Between a robot's cable swivel and the plate that carries its tool, something has to bring the two onto one axis. Both have a flat face with a recess of 63 mm diameter, 6 mm deep in the swivel and 5 mm deep in the plate, and inside each recess an opening of 48 mm. Six screws press the faces together and carry the load by friction, a pin sets the angle, and the faces must touch fully; the joint is opened now and then for service, and 300 are needed a year.

Both sides have recesses, so the link between them is a loose ring. It only centres while the screws are tightened; friction carries the tool afterwards. Aluminium is strong enough for that and adds little weight at the end of the arm.

The outside is 62.96 mm, a sliding fit that goes in and out by hand. The two recesses are 11 mm deep together. The ring is 10.8 mm high, so 0.2 mm stays free and the faces close before the ring bottoms. Edges are chamfered by 0.5 mm to find the recess.

Its bore is 48 mm, in line with the openings, and leaves a 7.5 mm wall that doesn't go oval in handling. Hollow bar saves drilling out the middle, and the whole piece is turned.

The part in build123d (millimetres):

```python
"""Centring ring."""

from typing import NamedTuple
from build123d import *

CENTRE = (0, 0)
LEAD_IN = 0.5
FIT = 0.04  # comes off small pilots and sliding shafts
FLANGE_PILOT = 63
WAY = {"X": Vector(1, 0, 0), "Y": Vector(0, 1, 0), "Z": Vector(0, 0, 1)}
ACROSS = {"X": Plane.YZ, "Y": Plane.XZ, "Z": Plane.XY}


def level(axis, station):
    return Plane(origin=WAY[axis] * station, x_dir=ACROSS[axis].x_dir, z_dir=ACROSS[axis].z_dir)


def along(axis, at=CENTRE, station=0, sense=1):
    """The place of something drawn about z that lies along an axis."""
    return Plane(origin=level(axis, station).from_local_coords(at), x_dir=ACROSS[axis].x_dir, z_dir=WAY[axis] * sense).location


def outline_sketch(plane, outline, radius=0):
    with BuildSketch(plane) as sketch:
        with BuildLine():
            Polyline(*outline, close=True)
        make_face()
        if radius:
            fillet(sketch.vertices(), radius)
    return sketch.sketch


def revolved(profile):
    with BuildPart() as body:
        revolve(outline_sketch(Plane.XZ, [(d / 2, z) for d, z in profile]), Axis.Z)
    return body.part


def turned(profile, axis="Z", at=(CENTRE,), mode=Mode.ADD, frame=Location()):
    """Revolves a closed profile of (diameter, station) at each place."""
    body = revolved(profile)
    with Locations(*[frame * along(axis, p) for p in at]):
        add(body, mode=mode)


class Round(NamedTuple):
    """A turned piece: its outside and its bore as (diameter, station), both from the low end up."""
    outside: list
    inside: list

    @property
    def profile(self):
        return self.outside + (self.inside or [(0, self.outside[0][1]), (0, self.outside[-1][1])])[::-1]


def steps(start, *lengths, lead=-LEAD_IN):
    """A stepped diameter from (diameter, end station) pairs, chamfered at both ends; a bore takes a positive lead."""
    points = []
    for d, end in lengths:
        points += [(d, start), (d, end)]
        start = end
    (d0, z0), (d1, z1) = points[0], points[-1]
    first = [(d0 + 2 * lead, z0), (d0, z0 + abs(lead))] if d0 else [(0, z0)]
    last = [(d1, z1 - abs(lead)), (d1 + 2 * lead, z1)] if d1 else [(0, z1)]
    return first + points[1:-1] + last


def bores(start, *lengths):
    return steps(start, *lengths, lead=LEAD_IN)


CENTRING_RING = Round(steps(-5, (FLANGE_PILOT - FIT, 5.8)), bores(-5, (48, 5.8)))

with BuildPart() as centring:
    turned(CENTRING_RING.profile)

result = centring.part
```
